On a robot that presses small connectors home, the gripper leans 50° from the upright, and this part joins it to the level face of a spring-centred slide unit above.

Datum is the centre of that face, 55 mm across. It has a 20 mm pilot, 2.5 mm long, four M4 threads on a 36 mm circle at 45°, and a 3 mm dowel hole on a 44 mm circle at 337.5°. Angles run anticlockwise seen from above, and forward is at 270°. The gripper is 38 mm wide, 26 mm thick and 95 mm long. The middle of its front end lies 62 mm below the datum and 2 mm behind it, pointing down and forward. Two M4 screws come through its thickness, 20 and 36 mm from the front end; two 3 mm dowels sit 6 mm off its middle toward 0°, at 14 and 37 mm.

The fingertips press with 25 N, 53.5 mm forward of the datum. Soft springs centre this part, so it must be light. Build 1,000 a year.

Two faces at 40° to each other, with dowels in both, have to be true to one another. I mill the part from 6061 aluminium; at 1,000 a year a casting would still need both faces machined.

A round flange, 55 mm across and 6 mm thick, meets the slide unit. Below it stands a block as wide as the gripper, 38 mm, whose slanted sole carries it. The load is only 25 × 53.5 = 1,340 N mm, so most of the block can go: a window 30 mm long runs through from side to side. It leaves a 10 mm sole, enough for the M4 threads, and a 4.5 mm front wall.

The four upper screws sit under the flange, where the block is in the way. So 8 mm holes run straight down through everything below their heads, and a long key reaches them before the gripper goes on. They thin the front wall to 2.8 mm locally, which this load allows.

CAD program (CadQuery, mm):

```python
"""Gripper mount. A round flange on a hollow block, whose slanted sole carries the gripper.

The origin is the robot's tool face, 66 mm above the brief's datum; z is up, and forward is -y.
"""

import math
import cadquery as cq

POST_ANGLES = (45, 135, 225, 315)  # the four upper screws
CLEARANCE = {2.5: 2.9, 3: 3.4, 4: 4.5, 5: 5.5, 6: 6.6, 8: 9}
THREAD_DEEP = {2.5: 7, 3: 8, 4: 13, 6: 10.5}  # depth of tapped holes; the M4 ones here run out through the sole into the window
COUNTERBORE = {2.5: 5, 3: 6.5, 4: 8, 5: 10, 6: 11}
BRACKET_THICK = 8
ADAPTER_THICK = 16
TOOL_PILOT = 3
SENSOR_THICK = 12
FLOAT_D = 55
FLOAT_THICK = 30
STACK_PCD = 44
STACK_PILOT = 20
PIN = 3
PIN_DEEP = 4
PIN_ANGLE = 337.5
MOUNT_THICK, MOUNT_FRONT = 6, -19.5  # the mount's flange, and the upright face of its block, which is as wide as the gripper
MOUNT_PCD, MOUNT_SEAT, MOUNT_SOLE = 36, 7, 10  # its screws, the metal under their heads, and that over the gripper
MOUNT_WINDOW, MOUNT_WINDOW_R = 30, 4.5
GRIPPER, GRIPPER_TILT, GRIPPER_NOSE = (38, 26, 95), 50, (2, -128)  # its axis leans this far from the upright; y and z of its front face
GRIPPER_HOLES = (20, 36)  # from its front face
GRIPPER_PINS, GRIPPER_PIN_X = (14, 37), 6  # two more locate the gripper, in a hole and a slot
ADAPTER_Z = -BRACKET_THICK - ADAPTER_THICK
SENSOR_Z = ADAPTER_Z - SENSOR_THICK
FLOAT_Z = SENSOR_Z - FLOAT_THICK
TILT = math.radians(GRIPPER_TILT)
HAND = cq.Plane(origin=(0, *GRIPPER_NOSE), xDir=(1, 0, 0), normal=(0, math.sin(TILT), math.cos(TILT)))  # the gripper's front face, z toward its tail


def on_hand(y, z):
    """A point of the gripper's frame, as y and z of the tool's."""
    return HAND.toWorldCoords((0, y, z)).toTuple()[1:]


MOUNT_TOE, MOUNT_HEEL = on_hand(-GRIPPER[1] / 2, 4), on_hand(-GRIPPER[1] / 2, GRIPPER_HOLES[1] + 10)


def mount_window():
    """Seen from the side: its floor follows the gripper's seat."""
    half, roof, (y, z) = MOUNT_WINDOW / 2, FLOAT_Z - MOUNT_SEAT - 1, on_hand(-GRIPPER[1] / 2 - MOUNT_SOLE, 0)
    floor = [(u, z + (u - y) / math.tan(TILT)) for u in (-half, half)]
    return (
        cq.Workplane("YZ")
        .polyline([*floor, (half, roof), (-half, roof)])
        .close()
        .extrude(FLOAT_D, both=True)
        .edges("|X")
        .fillet(MOUNT_WINDOW_R)
    )


flange_z = FLOAT_Z - MOUNT_THICK
top = cq.Workplane("XY", origin=(0, 0, FLOAT_Z))
seat = cq.Workplane("XY", origin=(0, 0, FLOAT_Z - MOUNT_SEAT))
# the slanted sole: y toward the gripper's tail, z into the block
sole = cq.Workplane(
    cq.Plane(
        origin=(0, *on_hand(-GRIPPER[1] / 2, 0)),
        xDir=(1, 0, 0),
        normal=(0, -math.cos(TILT), math.sin(TILT)),
    )
)

part = (
    cq.Workplane("YZ")
    .polyline([(MOUNT_FRONT, flange_z), (MOUNT_FRONT, MOUNT_TOE[1]), MOUNT_TOE, MOUNT_HEEL, (MOUNT_HEEL[0], flange_z)])
    .close()
    .extrude(GRIPPER[0] / 2, both=True)
    .intersect(top.circle(FLOAT_D / 2).extrude(MOUNT_TOE[1] - FLOAT_Z))
    .union(top.circle(FLOAT_D / 2).extrude(-MOUNT_THICK))
    .cut(top.circle(STACK_PILOT / 2).extrude(-TOOL_PILOT))
    .cut(mount_window())
)

bolts = seat.polarArray(MOUNT_PCD / 2, POST_ANGLES[0], 360, len(POST_ANGLES))
part = part.cut(bolts.circle(CLEARANCE[4] / 2).extrude(MOUNT_SEAT))
part = part.cut(bolts.circle(COUNTERBORE[4] / 2).extrude(-FLOAT_D))

part = part.cut(sole.pushPoints([(0, z) for z in GRIPPER_HOLES]).circle(4 / 2).extrude(THREAD_DEEP[4]))
part = part.cut(sole.pushPoints([(GRIPPER_PIN_X, z) for z in GRIPPER_PINS]).circle(PIN / 2).extrude(PIN_DEEP))
part = part.cut(top.polarArray(STACK_PCD / 2, PIN_ANGLE, 360, 1).circle(PIN / 2).extrude(-PIN_DEEP))

result = part
```
